Left end wall of a gas barbecue's firebox; 20,000 a year. Millimetres: x outward from the cart's middle, y forward, z up from the rim.

- Posts: nut heads at x 314. The firebox drops onto M5 studs at y ±165, z −166; another M5 screw at y −165, z −95.
- Front and back walls and tray runner: welded at x 313.
- Control panel: front y 230, z −175 to −45, top sloping to y 198, z −16. M4 screws at y 217, z −60, −116, −160.
- 16 mm gas pipe at y 207, z −138, arriving from the front. Its 2 mm bracket lies on the wall's outer face, under the lower two panel screws, and leads the hose's pull into the wall.
- Lid: M6 pivot at x 296.5, y −147, z 29. 4 mm stop rivet at x 304.5, y −164, z 0, taking 400 N. Both backed by a welded 3 mm angle. Bumper hole 5 mm at x 307, y 135.
- Rear panel: 3 mm rivets at x 278, y −175, z 10 and 52.
- Rack: rests at z 64, pegged at x 282, y −161.5.
- 605 mm wide tray leaves rearward, below z −157.
- Match reaches y −76, z −108.

One folded sheet can hold all these points in line, so I use 1 mm DC01, pierced and blanked from coil, flanged, and coated with heat-resistant paint after welding.

The wall stands at x 314. At the top it folds inward as a rim for the bumper and the stop. Behind y −48 the sheet turns up again at x 296.5 into a cheek for the pivot, and ends in a 22 mm ledge at z 64 for the rack.

The stud holes are slots open at the bottom, so the firebox can be lowered on. The pipe's opening is open at the front, so the gas train slides in with its panel.

A 20 mm flange stiffens the rear corner. Below z −108 I trim it to 7 mm: its edge is then at x 307, and the tray, which reaches x 302.5, can pass. A 12 mm hole takes the match.

The part in OpenSCAD (millimetres):

```openscad
// Left firebox side. Drawn with x outward, then mirrored: the finished part lies at negative x.

$fn = 96;
eps = 0.1;

BOTH = [-1, 1];
SHEET = 0.8;
THICK = 1;
BEND_R = 1;
FLANGE = 20;
M4_HOLE = 4.5;
M5_HOLE = 6;
M6_HOLE = 6.6;
RIVET_HOLE = 3.1;
STAND_OFF = 1;  // the flat heads of the posts' rivet nuts hold the hot firebox off their powder coat
// from the middle to the legs' inner side faces, and to their front and rear faces
SPAN = 315;
DEPTH = 175;
LEG_D = 20;
LEG_Y = DEPTH - LEG_D / 2;
BOX_BOLT_Z = 724;
BOX_SCREW_Z = 795;
RIM_Z = 890;
BOX_X = SPAN - STAND_OFF;
BOX_H = 175;
BOX_FRONT = 157;
INNER_X = BOX_X - THICK;
// the upstand that carries the lid and the rack
CHEEK_X = 296.5;
CHEEK_H = 64;
CHEEK_FRONT = -48;
CHEEK_LEDGE = 22;
// hole for lighting by match
MATCH_D = 12;
MATCH_Z = -108;
CORNER_H = 108;
CORNER_FOOT_W = 7;
RIVET_X = 278;
RIVET_ZS = [10, 52];
BURNER_Z = -116;
// the rivet on whose head the open lid's heel lands
STOP_X = 304.5;
STOP_Y = -164;
STOP_D = 4;
BUMPER_X = 307;
BUMPER_Y = 135;
BUMPER_HOLE = 5;
CHANNEL_AT = 260;
RACK_L = 94;
RACK_Y = -111;
RACK_FRAME_D = 4;
RACK_WIRE_D = 3;
GUARD_L = 564;
GUARD_Y = RACK_Y - (RACK_L + RACK_FRAME_D + RACK_WIRE_D) / 2;
// the cook's side
FASCIA_Y = 230;
FASCIA_TOP = -16;
FASCIA_SHOULDER_Y = 198;
FASCIA_KNEE = -45;
FASCIA_SCREW_Y = FASCIA_Y - 13;
FASCIA_SCREW_ZS = [-60, -116, -160];  // on the left, the lower two also hold the manifold's bracket
VALVE_Y = FASCIA_Y - SHEET;
INLET_AT = 22;
MOUTH_AT = 45;
MANIFOLD_D = 16;
MANIFOLD_DROP = 22;
MANIFOLD_Y = VALVE_Y - INLET_AT;
MANIFOLD_Z = BURNER_Z - MANIFOLD_DROP;
MANIFOLD_GAP = MANIFOLD_D + 2;
MOUTH_Y = VALVE_Y - MOUTH_AT;
PIVOT_Y = -147;
PIVOT_Z = 29;

back = BEND_R + THICK;
rear = back - DEPTH;

cut_x = CHEEK_X - THICK;
cut_depth = BOX_X - cut_x;

// points of an arc about c, from angle a to angle b
function arc(c, r, a, b, steps = 24) =
    [for (i = [0 : steps]) let (t = a + (b - a) * i / steps) c + r * [cos(t), sin(t)]];

// Upright sheet bent from the rear flange into the side, with its outer faces at x and -DEPTH.
module rear_corner(start_x, x, end_y, bottom, top) {
    bend = [x - back, rear];
    translate([0, 0, bottom])
        linear_extrude(top - bottom)
            polygon(concat(
                [[start_x, -DEPTH]],
                arc(bend, back, 270, 360),
                [[x, end_y], [x - THICK, end_y]],
                arc(bend, BEND_R, 360, 270),
                [[start_x, THICK - DEPTH]]
            ));
}

// x-z profile extruded from front to the rear bend
module along_side(front) {
    translate([0, front, 0])
        rotate([90, 0, 0])
            linear_extrude(front - rear)
                children();
}

// side wall, bent inwards at the top
module side_wall() {
    bend = [BOX_X - back, -back];
    along_side(BOX_FRONT)
        polygon(concat(
            [[BOX_X, -BOX_H]],
            arc(bend, back, 0, 90),
            [[CHEEK_X + BEND_R, 0], [CHEEK_X + BEND_R, -THICK]],
            arc(bend, BEND_R, 90, 0),
            [[INNER_X, -BOX_H]]
        ));
}

// cheek with its ledge
module cheek() {
    foot = [CHEEK_X + BEND_R, BEND_R];
    head = [CHEEK_X - back, CHEEK_H - back];
    along_side(CHEEK_FRONT)
        polygon(concat(
            [[STOP_X, 0]],
            arc(foot, BEND_R, 270, 180),
            arc(head, back, 0, 90),
            [[CHEEK_X - CHEEK_LEDGE, CHEEK_H], [CHEEK_X - CHEEK_LEDGE, CHEEK_H - THICK]],
            arc(head, BEND_R, 90, 0),
            arc(foot, back, 180, 270),
            [[STOP_X, -THICK]]
        ));
}

// front end behind the fascia
module front_end() {
    translate([INNER_X, 0, 0])
        rotate([90, 0, 90])
            linear_extrude(THICK)
                polygon([
                    [BOX_FRONT - eps, -BOX_H],
                    [FASCIA_Y, -BOX_H],
                    [FASCIA_Y, FASCIA_KNEE],
                    [FASCIA_SHOULDER_Y, FASCIA_TOP],
                    [BOX_FRONT - eps, FASCIA_TOP]
                ]);
}

// cutter through the side and the cheek, from a y-z profile
module side_cut(y, z) {
    translate([cut_x - eps, y, z])
        rotate([90, 0, 90])
            linear_extrude(cut_depth + 2 * eps)
                children();
}

module rounded_rect(w, h, r) {
    offset(r = r)
        square([w - 2 * r, h - 2 * r], center = true);
}

module wall() {
    difference() {
        union() {
            side_wall();
            cheek();

            // rear flanges
            rear_corner(BOX_X - FLANGE, BOX_X, 0, -BOX_H, -back);
            rear_corner(RIVET_X - 8, CHEEK_X, CHEEK_FRONT, 4, CHEEK_H - 4);

            front_end();
        }

        translate([BOX_X - CORNER_FOOT_W - FLANGE / 2, -DEPTH, -CORNER_H - BOX_H / 2])
            cube([FLANGE, 2 * back, BOX_H], center = true);

        // openings in the side and the cheek
        // open slots that drop onto the posts' bolts
        for (e = BOTH)
            side_cut(e * LEG_Y, BOX_BOLT_Z - RIM_Z + 5 / 2 - FLANGE / 2)
                rounded_rect(M5_HOLE, FLANGE, 2);

        holes = [
            [-LEG_Y, BOX_SCREW_Z - RIM_Z, M5_HOLE],
            [PIVOT_Y, PIVOT_Z, M6_HOLE],
            [MOUTH_Y - CHANNEL_AT, MATCH_Z, MATCH_D]
        ];
        for (h = holes)
            side_cut(h[0], h[1])
                circle(d = h[2]);
        for (z = FASCIA_SCREW_ZS)
            side_cut(FASCIA_SCREW_Y, z)
                circle(d = M4_HOLE);

        // manifold slot
        side_cut(MANIFOLD_Y - MANIFOLD_GAP / 2 + FLANGE, MANIFOLD_Z)
            rounded_rect(2 * FLANGE, MANIFOLD_GAP, 3);

        // upright holes in the top and the ledge
        for (h = [
            [[STOP_X, STOP_Y, 0], STOP_D + 0.2],
            [[BUMPER_X, BUMPER_Y, 0], BUMPER_HOLE],
            [[GUARD_L / 2, GUARD_Y, CHEEK_H], 2 * RACK_WIRE_D]
        ])
            translate(h[0] - [0, 0, back])
                cylinder(d = h[1], h = back + eps);

        // rivet holes in the rear flange
        for (z = RIVET_ZS)
            translate([RIVET_X, -DEPTH - eps, z])
                rotate([-90, 0, 0])
                    cylinder(d = RIVET_HOLE, h = back + eps);
    }
}

mirror([1, 0, 0])
    wall();
```
